- Inner race of one of the two pivots of a buggy's wishbone. The other pivot fixes the arm lengthwise; this one must let it float by at least 1 mm each way, to allow for welding scatter.
- The arm's eye holds two plastic bushes with a 20 mm bore; their outer faces are 70 mm apart.
- The frame's two lugs are 73.3 mm apart.
- An M12 bolt passes through and clamps the lugs onto this part with 60 kN.
- The arm swings through 40°. Up to 11 kN acts across the axis.
- Mud and water.
- Yearly need: 24.

The bolt's clamp load sets the material. Between the 19.75 mm outside and the 12.2 mm bore there are 190 mm², so 60 kN gives 317 MPa. At the chamfered ends it is 423 MPa. S355 would yield there; tempered 42CrMo4, at about 650 MPa, does not.

The length is 73 mm. That leaves 0.3 mm for the sleeve to enter between the lugs, which the bolt then draws in. It also stands 3 mm longer than the bushes, so the arm can float 1.5 mm each way.

The outside is 0.25 mm under the bushes' bore, so the arm turns on the sleeve while the sleeve stays clamped. It is turned and drilled from bar. The 0.8 mm chamfers lead it into the bushes, and zinc plating protects it from rust.

The part in CadQuery (millimetres):

```python
"""Floating sleeve."""

import cadquery as cq

SLEEVE_D = 20
PIVOT_BORE = 12.2
SLEEVES = {"Locating sleeve": 70.3, "Floating sleeve": 73}  # the fore pivot locates the arm, the aft one takes up the scatter of welding

result = (
    cq.Workplane("XY")
    .cylinder(SLEEVES["Floating sleeve"], (SLEEVE_D - 0.25) / 2)
    .edges("%CIRCLE")
    .chamfer(0.8)
    .faces(">Z")
    .workplane()
    .hole(PIVOT_BORE)
)
```
